Ring and little finger of a prosthetic hand are one passive piece that must go along with the driven middle finger, yet yield 15 degrees backward and, in the half-closed hand, 47 degrees forward before hard stops take over, against no more than 250 N mm. All turn about the knuckle axis, where a round arbor of 12.4 mm diameter is free for a spring. Along the axis, from the middle finger's side face, the followers' plate begins at 11 mm and is 4 mm thick. The plate has a 1.8 mm hole, 8.8 mm from the axis. The middle finger has a 2 mm hole, 21.3 mm from the axis and 75 degrees further round toward the back; it opens 3 mm behind the side face and has room for 2.9 mm of wire. Build rate: 200 hands a year.

A torsion spring round the arbor can drive the followers and give way in both directions. It is coiled from 1.5 mm stainless 301 wire, with 4.5 turns on 7.2 mm mean radius.

Its rate is 190,000 x 1.5⁴ / (64 x 14.4 x 4.5) = 232 N mm per radian, so 47 degrees take 190 N mm. The wire bears 32 x 190 / (pi x 1.5³) = 573 MPa, moderate for this steel.

The coil is 12.9 mm inside. Pushing the fingers back winds it tighter, and it still clears the 12.4 mm arbor after 15 degrees. A pitch of 1.6 mm keeps the turns from rubbing, and the coil takes 8.7 of the 11 mm.

Each leg leaves the coil at a tangent and turns along the axis in a 2.5 mm bend, so that it hooks into its hole without a fastener. The long leg reaches 20 mm up the middle finger, the short one 5 mm to the plate.

The part in CadQuery (millimetres):

```python
"""Coupling spring. In the middle link's frame: x runs along the knuckle axis, y to the palm, z up the middle finger. That finger's side face is at x = -3, and the followers lie toward -x."""

import math
import cadquery as cq

SIDE_HOLE = (-4.3, 20.9)
COUPLING_WIRE, COUPLING_COIL_R, COUPLING_TURNS, COUPLING_PITCH, COUPLING_X, COUPLING_BEND = 1.5, 7.2, 4.5, 1.6, -5.2, 2.5
COUPLING_LEG, COUPLING_ENDS = 5, (2.5, -17.5)


def polar(r, degrees):
    return r * math.cos(math.radians(degrees)), r * math.sin(math.radians(degrees))


def coupling_leave():
    """The angle, in the middle link's frame, at which the coupling spring's long leg leaves its coil."""
    return math.degrees(math.atan2(SIDE_HOLE[1], SIDE_HOLE[0]) + math.acos(COUPLING_COIL_R / math.hypot(*SIDE_HOLE)))


def coil_point(r, angle, x):
    return cq.Vector(x, *polar(r, angle))


def coil(r, start, turns, x0, pitch):
    """A helix about x; negative turns run clockwise."""
    count = round(abs(turns) * 12)
    points = [coil_point(r, start + 360 * turns * k / count, x0 + pitch * abs(turns) * k / count) for k in range(count + 1)]
    tangents = [cq.Vector(0, *polar(2 * math.pi * r * turns / count, start + 360 * t + 90)) for t in (0, turns)]
    return cq.Edge.makeSpline(points, tangents=tangents, parameters=list(range(count + 1)), scale=False)


turns = coil(COUPLING_COIL_R, coupling_leave(), COUPLING_TURNS, COUPLING_X, -COUPLING_PITCH)


def leg(root, way, length, end_x):
    """The points of a leg from the coil outward: root, both ends of the bend, tip."""
    corner, side = root + way * length, cq.Vector(math.copysign(1, end_x - root.x), 0, 0)
    a, b = corner - way * COUPLING_BEND, corner + side * COUPLING_BEND
    return [root, a, b, cq.Vector(end_x, corner.y, corner.z)]


def bent(p0, p1, p2, p3):
    """Two straight lengths joined by a tangent bend from p1 to p2."""
    return [cq.Edge.makeLine(p0, p1), cq.Edge.makeTangentArc(p1, p1 - p0, p2), cq.Edge.makeLine(p2, p3)]


reach = math.sqrt(math.hypot(*SIDE_HOLE) ** 2 - COUPLING_COIL_R ** 2)
long_leg = leg(turns.startPoint(), turns.tangentAt(0) * -1, reach, COUPLING_ENDS[0])[::-1]
short_leg = leg(turns.endPoint(), turns.tangentAt(1), COUPLING_LEG, COUPLING_ENDS[1])
path = cq.Wire.assembleEdges([*bent(*long_leg), turns, *bent(*short_leg)])

result = (
    cq.Workplane("YZ", origin=long_leg[0].toTuple())
    .circle(COUPLING_WIRE / 2)
    .sweep(path, transition="transformed")
)
```
